- Touches the ground before the tail rotor does when a small helicopter lands tail first.
- Datum: the tail shaft's centre in the aircraft's middle plane; distances forward and down.
- Tail rotor: 403 mm across, its disc 80 mm to the right of the middle plane.
- Rear ends of the landing skids: 1,128 forward, 426 down.
- Rear holder: an upright 12.1 mm bore, 40 behind the datum, from 12 above to 12 below it.
- Front holder: a level 12.1 mm bore pointing fore and aft, 258 forward, 31 down, 14 long.
- Both holders have a set screw.
- 100 N upward at the lowest point.
- Outdoors, in mud and spray; as light as possible, since it sits far aft.
- 200 a year.

Two bores at right angles and one low point between them suggest a single bent tube. 6061 tube, 12 x 1.5 mm, fits both holders and weighs about 90 g over its 667 mm.

The rear leg drops straight from its holder to a toe whose underside is 252 mm below the shaft, 50 mm under the rotor. From the skids' ends the guard touches at 8.7° nose-up; the rotor would touch at 11.1°. The tube then climbs forward at 55° and levels out into the front holder. Each end stands 5 mm past its holder.

The toe is only 30 mm ahead of the upright leg, so while the rear set screw grips, a 100 N touch bends it with 3 N m: 3/116 mm³ = 26 MPa. Both bends lie in one plane and have a 30 mm radius, so one die makes them. The tube is bent while soft, then hardened to T6 and powder-coated. The top 29 mm and the front 19 mm are masked: even 0.06 mm of powder a side would make them 12.12 mm, too thick for the 12.1 mm bores.

The leg's open top lets in rain and spray. Without a drain some 30 ml could stand in the tube, a third of its own weight, so a 4 mm hole is drilled into the toe's lowest point after bending. A touch lands there too, but the tube bends no more there than in the leg: even four times the leg's 26 MPa at the hole's edge would be 104 MPa, under half of the 240 MPa at which T6 yields. Mud can block the hole; a wire clears it. Plugs in both ends would be two more pieces, and one that shook loose could fly into the tail rotor.

The model, in OpenSCAD:

```openscad
// Tail guard. Drawn from the top of its rear leg.

$fn = 96;

BOOM_Z = 426;
TAIL_Y = -1353;
GUARD_D = 12;
GUARD_WALL = 1.5;
GUARD_R = 30;
GUARD_ANGLE = 55;
GUARD_Y = TAIL_Y - 40;
GUARD_TOP = 443;
GUARD_LOW = 180;
GUARD_DROP = 31;
GUARD_CLAMP_Y = -1095;
GUARD_DOWN = GUARD_TOP - GUARD_LOW - GUARD_R;
GUARD_UP = (BOOM_Z - GUARD_DROP - GUARD_LOW - 2 * GUARD_R * (1 - cos(GUARD_ANGLE))) / sin(GUARD_ANGLE);
GUARD_LEVEL = GUARD_CLAMP_Y + 12 - GUARD_Y - GUARD_R * (1 + 2 * sin(GUARD_ANGLE)) - GUARD_UP * cos(GUARD_ANGLE);
GUARD_DRAIN = 4;

// Evenly spaced headings through a bend, both ends included
function headings(from, to) =
    let (n = ceil($fn * abs(to - from) / 360))
    [for (i = [0:n]) from + (to - from) * i / n];

// Circle square to the path at a station [[y, z], heading]
function ring(station, r) =
    let (p = station[0], a = station[1])
    [for (i = [0:$fn - 1])
        let (t = 360 * i / $fn)
        [r * cos(t), p[0] - r * sin(t) * sin(a), p[1] + r * sin(t) * cos(a)]];

// Skin runs out along the outside and back along the bore
module tube_along(path, d, wall) {
    last = len(path) - 1;
    rings = concat(
        [for (i = [0:last]) ring(path[i], d / 2)],
        [for (i = [last:-1:0]) ring(path[i], d / 2 - wall)]
    );
    count = len(rings);
    polyhedron(
        points = [for (r = rings) for (p = r) p],
        faces = [for (k = [0:count - 1]) for (i = [0:$fn - 1])
            let (j = (i + 1) % $fn, next = (k + 1) % count)
            [k * $fn + i, k * $fn + j, next * $fn + j, next * $fn + i]],
        convexity = 6
    );
}

toe_centre = [GUARD_R, -GUARD_DOWN];
knee_centre = toe_centre
    + 2 * GUARD_R * [sin(GUARD_ANGLE), -cos(GUARD_ANGLE)]
    + GUARD_UP * [cos(GUARD_ANGLE), sin(GUARD_ANGLE)];

leg = [[[0, 0], -90]];
toe = [for (a = headings(-90, GUARD_ANGLE)) [toe_centre + GUARD_R * [sin(a), -cos(a)], a]];
knee = [for (a = headings(GUARD_ANGLE, 0)) [knee_centre + GUARD_R * [-sin(a), cos(a)], a]];
level = [[knee_centre + [GUARD_LEVEL, GUARD_R], 0]];

difference() {
    tube_along(concat(leg, toe, knee, level), GUARD_D, GUARD_WALL);
    translate([0, GUARD_R, -GUARD_DOWN - GUARD_R - GUARD_D]) // drain through the toe's underside
        cylinder(d = GUARD_DRAIN, h = GUARD_D);
}
```
